A chair's recline lock is a 10 mm steel rod that slides 10 mm sideways through a housing. Design the piece on that rod that sets its two end positions and works with a leaf spring to keep it there. The housing's walls are 60 mm apart inside, and its floor is 20 mm below the rod's axis. The rod has a 4 mm cross hole, vertical, which stands 5 mm left of the housing's middle in one position and 5 mm right in the other. The leaf lies along the floor under the rod and is 12 mm wide. Its hump peaks 9.2 mm below the rod's axis, 11 mm right of the housing's middle, with flanks at 40 degrees, and it can be pressed down 3.5 mm. The rod must not turn, since its handle is flat. Greased, indoors; 20,000 a year.

It rubs on a steel leaf and stops against steel walls, so I mould it in acetal. The body is a 16 mm barrel, 50 mm long; between walls 60 mm apart its ends give exactly the 10 mm of travel. A 10.2 mm bore takes the rod, and a 4 mm hole takes a spring pin through both.

A tooth below the barrel, 11 mm right of the pin, stands 5 mm to one side of the hump in either position. Its rounded tip is 12.6 mm below the axis, so it presses the hump down 3.4 mm in passing and then rests on a flank that pushes it on to the stop.

Two runners, 13 mm apart, straddle the leaf and end 0.4 mm above the floor. They stop the rod from turning. The mould parts through the barrel's axis, and a side core forms the bore.

CAD program (FreeCAD, mm):

```python
"""Lock slide. Pinned on the lock rod: its ends stop against the housing's walls, its tooth rides over the leaf, its runners straddle the leaf and keep the rod from turning. The origin is on the rod's axis at the pin hole, so 5 mm left or right of the housing's middle; x points right, z up."""

import math

import FreeCAD as App
import Part
from FreeCAD import Vector

SHEET = 3
LOCK = (-40, 25)
HOUSING_W = 66
HOUSING_Z = 2
LEVER_D = 10
LOCK_SLIDE = 10
LOCK_HUMP_X = 11
LOCK_TOOTH = (9, 13)
LOCK_RUNNER = (16, 3)
DETENT_W = 12
HANDLE_PIN_D = 4
HANDLE_BOSS = 16

half, (wide, reach), (long, thick), gap = (HOUSING_W - LOCK_SLIDE) / 2 - SHEET, LOCK_TOOTH, LOCK_RUNNER, DETENT_W + 1

slide = Part.makeCylinder(HANDLE_BOSS / 2, 2 * half, Vector(-half, 0, 0), Vector(1, 0, 0))

# runners, tapering towards their lower ends
drop = LOCK[1] - HOUSING_Z - SHEET - 0.4
draft = drop * math.tan(math.radians(0.6))
for side in (-1, 1):
    y = side * (gap + thick) / 2
    sections = []
    for z, inset in ((0, 0), (-drop, draft)):
        dx, dy = long / 2 - inset, thick / 2 - inset
        sections.append(Part.makePolygon([
            Vector(LOCK_HUMP_X - dx, y - dy, z),
            Vector(LOCK_HUMP_X + dx, y - dy, z),
            Vector(LOCK_HUMP_X + dx, y + dy, z),
            Vector(LOCK_HUMP_X - dx, y + dy, z),
            Vector(LOCK_HUMP_X - dx, y - dy, z),
        ]))
    slide = slide.fuse(Part.makeLoft(sections, True))

# tooth, with a rounded tip
profile = Part.makePolygon([
    Vector(LOCK_HUMP_X + x, -thick / 2, z)
    for x, z in [
        (-wide / 2 - 0.2, -2),
        (-wide / 2, -HANDLE_BOSS / 2),
        (0, -reach),
        (wide / 2, -HANDLE_BOSS / 2),
        (wide / 2 + 0.2, -2),
        (-wide / 2 - 0.2, -2),
    ]
])
tooth = Part.Face(profile).extrude(Vector(0, thick, 0))
tip = [e for e in tooth.Edges if e.CenterOfMass.z < -reach + 0.01]
tooth = tooth.makeFillet(0.8, tip)
slide = slide.fuse(tooth)

# rod bore and pin hole
bore = Part.makeCylinder(LEVER_D / 2 + 0.1, 2 * half, Vector(-half, 0, 0), Vector(1, 0, 0))
pin = Part.makeCylinder(HANDLE_PIN_D / 2, 2 * HANDLE_BOSS, Vector(0, 0, -HANDLE_BOSS))
result = slide.cut(bore).cut(pin)
Part.show(result)
```
